The solid-state relay that switches an oven's heaters carries up to 15 A and gives off about 18 W, which must pass into the still air of a control column at about 40 °C while the relay's base stays below 90 °C. The relay's base is 60 mm high and 45 mm wide, with two M4 screws 47.6 mm apart on its upright centre line; the sink stands on a vertical sheet wall, held by two 3.5 mm tapping screws 120 mm apart on the same line and centred on the relay. There is room for 180 mm in height, 150 mm in width and 58 mm in depth, where the nearer of two tubes crosses in front of the wall, and 1,500 are needed a year.

With no fan, the sink needs upright fins with room for air between them. One section throughout lets it be cut from an extruded bar of aluminium 6063-T6, then drilled, tapped for the relay's screws and tumbled.

The base is 8 mm thick, to spread heat sideways from the relay, and 130 mm wide. The relay sits in a bare channel 53.6 mm wide in the middle, with four fins on each side. The fins are 12 mm apart, rise 37 mm from the base, and taper from 2.4 to 1.6 mm.

At 150 mm long the fins offer 8 x 2 x 37 x 150 mm = 0.089 m². With about 5 W/m²K, 18 W raises them by 40 K, to some 80 °C. The wall's 4 mm screw holes lie 60 mm from the centre, beyond the relay's ends, so the relay can be changed with the sink in place.

CAD program (FreeCAD, mm):

```python
"""Heat sink. x points up the wall and z away from it; the origin lies on the wall, behind the relay's middle."""

import FreeCAD as App
import Part
from FreeCAD import Vector

CLEAR = 4
SINK_L, SINK_H, SINK_BASE, SINK_FINS = 150, 45, 8, range(28, 65, 12)
SINK_HOLES = 120
RELAY_HOLES = 47.6


def holes(points, d, depth):
    return [Part.makeCylinder(d / 2, depth + 2, Vector(x, y, -1)) for x, y in points]


def profile(section, length):
    points = [Vector(-length / 2, u, v) for u, v in section]
    face = Part.Face(Part.makePolygon(points + points[:1]))
    return face.extrude(Vector(length, 0, 0))


def sink_section():
    """Upright fins in the column's air, to both sides of the relay."""
    half = [(SINK_FINS[-1] + 1.2, 0)]
    for fin in SINK_FINS[::-1]:
        half += [(fin + 1.2, SINK_BASE), (fin + 0.8, SINK_H), (fin - 0.8, SINK_H), (fin - 1.2, SINK_BASE)]
    return half + [(-u, v) for u, v in half[::-1]]


sink = profile(sink_section(), SINK_L)
for pitch, d in ((SINK_HOLES, CLEAR), (RELAY_HOLES, 4)):
    sink = sink.cut(holes([(u * pitch / 2, 0) for u in (-1, 1)], d, SINK_BASE))

result = sink
Part.show(result)
```
